- Splits one air supply into five, inside a flat box on a glove's wrist.
- Datum: the centre of the line between the box's two side exits; Y along that line, X forward.
- Supply hose: polyurethane, 6 × 4 mm, leaving through the side wall at Y 26.2 to 28. The wall clamps it there and needs something firm inside the hose.
- Five silicone tubes, 6 × 3 mm: one leaves through the opposite wall (Y -26.2 to -28), four through the front wall (X 19.2 to 21) at Y ±4 and ±12. Those walls squeeze the tubes, which must be empty there.
- Support: a 6 mm round bed at Y 0.
- Room: 5.2 mm below the axis, 5.7 above. Screw posts of 7.8 mm stand at X 12, Y ±19.5.
- Air from -60 to +100 kPa, 210 in a fault. Hose pull: 30 N.
- Yearly need: 20,000.

The exits dictate a comb: a straight gallery with a barb at each end and four outlets at 8 mm pitch. All the axes lie in one plane, so the mould parts there. Two slides form the gallery from its ends, and a third carries the four outlet pins. The gallery pins meet at Y -1.5, between two outlets.

The hose barb is 13.5 mm long with three 4.9 mm crests. It runs right through the wall, so the clamp presses the hose onto it. 30 N on its 4.4 mm stem is about 3 MPa. The five tube barbs have one 4 mm crest each and stop at least 4 mm short of their walls.

The gallery is 5.6 mm outside, which leaves 0.2 mm all round in its bed. Bores taper for the pins, down to 1.6 mm at the narrowest. Acetal suits the thin barbs: it is stiff, creeps little and lets the tubes slide on.

The part in build123d (millimetres):

```python
"""Distributor."""

import math
from typing import NamedTuple
from build123d import *

LEAD_IN = 0.5


class Barb(NamedTuple):
    fits: float  # the bore of its tube
    stem: float
    crest: float
    bore: float
    teeth: int


TUBE_GRIP = 7
STEM_L = 7.5
BARB_L = 3
BRANCH, MAIN = Barb(3, 3.6, 4, 2, 1), Barb(4, 4.4, 4.9, 2.8, 3)
MAIN_L, HOSE_GRIP = (length + (MAIN.teeth - 1) * BARB_L for length in (STEM_L, TUBE_GRIP))
NOSE_PLAY, NOSE_CHAMFER = 0.2, 0.3  # a barb's nose is smaller than its tube's bore
OUTLETS = (-12, -4, 4, 12)
GALLERY_D = 5.6
GALLERY_HALF = 14.5
GALLERY_STEP = -1.5
OUTLET_REACH = 13.5
ALONG_X = Rot(0, 90, 0)  # lays a round piece's Z along X


def barb(size, z, sense=1):
    """Radius and height of a hose barb that stands on z: a plain stem, its teeth, and a chamfered nose."""
    *backs, end = (STEM_L + (k - 1) * BARB_L for k in range(size.teeth + 1))
    stem, crest, nose = size.stem / 2, size.crest / 2, (size.fits - NOSE_PLAY) / 2
    corners = [(stem, 0), *((r, h) for h in backs for r in (stem, crest)), (nose + NOSE_CHAMFER, end - LEAD_IN), (nose, end)]
    return [(r, z + sense * h) for r, h in corners]


def turned(profile):
    """A round piece from its corners: radius, height, and the corner's rounding if it has one."""
    with BuildPart() as part:
        with BuildSketch(Plane.XZ) as half:
            Polygon(*(corner[:2] for corner in profile), align=None)
            for r, z, size in (corner for corner in profile if len(corner) == 3):
                fillet(half.vertices().sort_by_distance((r, z, 0))[0], size)
        revolve(axis=Axis.Z)
    return part.part


def core_pin(bore, reach, past):
    """A bore that widens from z = 0 to its mouth."""
    return turned([(0, 0), (bore / 2 - reach * math.tan(math.radians(0.5)), 0), (bore / 2, reach), (bore / 2, reach + past), (0, reach + past)])


def gallery_pin(side, past):
    """The distributor's gallery from the hose (1) or from the tube opposite it (-1) to its step."""
    size, length = (MAIN, MAIN_L) if side > 0 else (BRANCH, STEM_L)
    return Pos(0, GALLERY_STEP, 0) * Rot(-90 * side, 0, 0) * core_pin(size.bore, GALLERY_HALF + length - side * GALLERY_STEP, past)


def outlet_pin(y, past):
    return Pos(0, y, 0) * ALONG_X * core_pin(BRANCH.bore - 0.15, OUTLET_REACH, past)


def distributor_body():
    with BuildPart() as body:
        with BuildSketch(Plane.XY):
            Polygon((0, -GALLERY_HALF - STEM_L), *barb(BRANCH, -GALLERY_HALF, -1)[::-1], (GALLERY_D / 2, -GALLERY_HALF), (GALLERY_D / 2, GALLERY_HALF), *barb(MAIN, GALLERY_HALF), (0, GALLERY_HALF + MAIN_L), align=None)
        revolve(axis=Axis.Y)
        outlet = turned([(0, 0), (BRANCH.stem / 2, 0), *barb(BRANCH, OUTLET_REACH - STEM_L)[1:], (0, OUTLET_REACH)])
        with Locations(*(Pos(0, y, 0) * ALONG_X for y in OUTLETS)):
            add(outlet)
    return body.part


with BuildPart() as part:
    add(distributor_body())
    add([*(gallery_pin(side, 1) for side in (1, -1)), *(outlet_pin(y, 1) for y in OUTLETS)], mode=Mode.SUBTRACT)

result = part.part
```
